Two small bevel gear pairs in a robot's wrist must each be set to 0.02 to 0.04 mm of backlash, by raising the flanged sleeve that carries one gear of the pair along its axis. This piece goes under the sleeve's flange, 48 mm in diameter on one and about 50 on the other, round its 30 mm spigot and on its four M4 screws, evenly spaced on a 40 mm circle; the gears have 45° cones and 20° teeth, and castings and gears scatter so that anything from 0.2 to 0.8 mm of height may be needed. It sits beside oil, is clamped hard between flat faces, and 2,000 are needed a year.

Moving one gear by 0.1 mm changes the backlash by about 2 × tan 20° × sin 45° × 0.1 = 0.05 mm. The 0.02 mm band therefore leaves only 0.04 mm for the height, less than machining the castings would hold. The fitter measures each pair and makes up the height from graded leaves, 0.5 mm in the middle case.

The leaves are stainless shim stock, which comes in close thicknesses, doesn't creep under the screws and doesn't rust in store. A laser cuts them, and tumbling takes off the burrs, since a burr of a few hundredths would spoil the setting.

The outline matches the 48 mm flange, so one shape serves both sleeves. The bore is 30.5 mm, to drop over the spigot, and the four holes are 4.5 mm. That leaves 2.5 mm of metal between bore and holes and 1.75 mm outside them, so the shim stays in one piece when handled.

CAD program (CadQuery, mm):

```python
"""Mesh shim."""

import cadquery as cq

CLEAR = {3: 3.4, 4: 4.5, 5: 5.5, 6: 6.6, 8: 9, 10: 11, 12: 13.5, 20: 22}
QUILL_FLANGE_D = 48
QUILL_HOLES = (40, 4)  # bolt circle diameter, count
SHIM_THICK, SHIM_BORE = 0.5, 30.5  # under the flanges of the two sleeves; made up from graded leaves, 0.2 to 0.8 in all, until each small mitre pair has 0.02 to 0.04 of backlash

bolt_circle_d, count = QUILL_HOLES

result = (
    cq.Workplane("XY")
    .circle(QUILL_FLANGE_D / 2)
    .circle(SHIM_BORE / 2)
    .polarArray(bolt_circle_d / 2, 180 / count, 360, count)
    .circle(CLEAR[4] / 2)
    .extrude(SHIM_THICK)
)
```
